- Dust cover for the top of a pipette tip refill pack; lifted off by hand before use and put back after.
- Heights are from the plane where its lower edge rests. That is a ledge in a clear, flexible sleeve, 125.6 x 87.6 mm at height 0 and rising outward at 20°.
- The sleeve's collar surrounds the lowest 9 mm. Inside, it measures 127.3 x 89.3 mm at the ledge and 126.5 x 88.5 mm at its top edge.
- Beads 5.5 mm up in the collar's long walls leave 88.1 mm between them, and are meant to grip the cap.
- Inside is a loose push plate, 119 x 81 mm, its edge 21.5 to 23 mm up. Its webs reach 29 mm. Four bosses under it stand 2.5 mm deep in the corner tips, with 0.2 mm play a side; the tips and their deck can shift by about 0.9 mm in the sleeve. It should not wander sideways or lift by more than about 1 mm.
- 300,000 a year; no load but handling.

This is an inverted tray, injection-moulded in polypropylene with 1.2 mm walls and the gate on a pad in the middle of the top. The pad is hollowed beneath, so the wall stays even.

The outside is 127 x 89 mm near the rim and leans in at 2°, which gives the draft and follows the leaning collar closely. At the beads it is 88.6 mm wide, so they grip by about 0.26 mm a side. That is a light hold, to be tried on real sleeves.

A square rim would butt on the collar's narrower top edge. So the rim has a lead-in, 0.7 mm deep at 30° from upright, which spreads the collar as the cap goes down and brings the edge to the ledge's 125.6 mm.

At 31 mm high, the cap leaves 0.8 mm above the plate's webs. Three thin ribs inside each long wall come within 0.9 mm of the plate's edge and keep it in place crosswise. Lengthwise the cap's end walls stand 2 mm off, too far to hold it; there the plate relies on its bosses, which keep it to about 1.1 mm and cannot leave the tips with 0.8 mm of lift. The ribs taper from 1.1 mm at the roof to 0.65 mm at their lower ends. Near the roof that is 92% of the wall, where half to two-thirds is usual, so sink marks are likely to show outside there. They do no harm to a dust cover's work.

The model, in CadQuery:

```python
"""Cap."""

from math import atan, cos, degrees, radians, tan
import cadquery as cq

wall = 1.2
grip_up = 5.5
slot_pitch = 37
cap_l = 127
cap_w = 89
cap_h = 31
cap_r = 4
cap_edge = 1.8
cap_draft = 2
cap_rib_t, cap_rib_depth = 1.1, 3.2
cap_lead, cap_lead_angle = 0.7, 30  # the rim's lead-in spreads the collar
gate_d, gate_h, gate_angle = 9, 0.5, 60
web_draft = 0.5


def slope(angle):
    return tan(radians(angle))


def outline(inset):
    return (
        cq.Sketch()
        .rect(cap_l - 2 * inset, cap_w - 2 * inset)
        .vertices()
        .fillet(cap_r - inset)
    )


def cap_body(inset=0):
    """The outside of the cap, or the room that lies so far inside it."""
    body = (
        cq.Workplane("XY")
        .placeSketch(outline(inset))
        .extrude(cap_h - inset, taper=cap_draft)
        .faces(">Z")
        .edges()
        .fillet(cap_edge - inset)
    )
    pad = (  # pad for the gate
        cq.Workplane("XY", origin=(0, 0, cap_h - inset))
        .circle((gate_d - inset) / 2)
        .extrude(gate_h, taper=gate_angle)
    )
    return body.union(pad)


# The lead-in flares from the rim until it meets the drafted sides
lead_flare = degrees(
    atan(slope(cap_lead_angle) / cos(radians(cap_draft)) - slope(cap_draft))
)
lead_in = (
    cq.Workplane("XY")
    .placeSketch(outline(cap_lead))
    .extrude(cap_h + 2 * gate_h, taper=-lead_flare)
)

ribs = (  # ribs round the push plate
    cq.Workplane("XY", origin=(0, 0, cap_h))
    .rarray(slot_pitch, cap_w, 3, 2)
    .rect(cap_rib_t, 2 * cap_rib_depth)
    .extrude(grip_up - cap_h, taper=web_draft)
)

result = cap_body().intersect(lead_in).cut(cap_body(wall).cut(ribs))
```
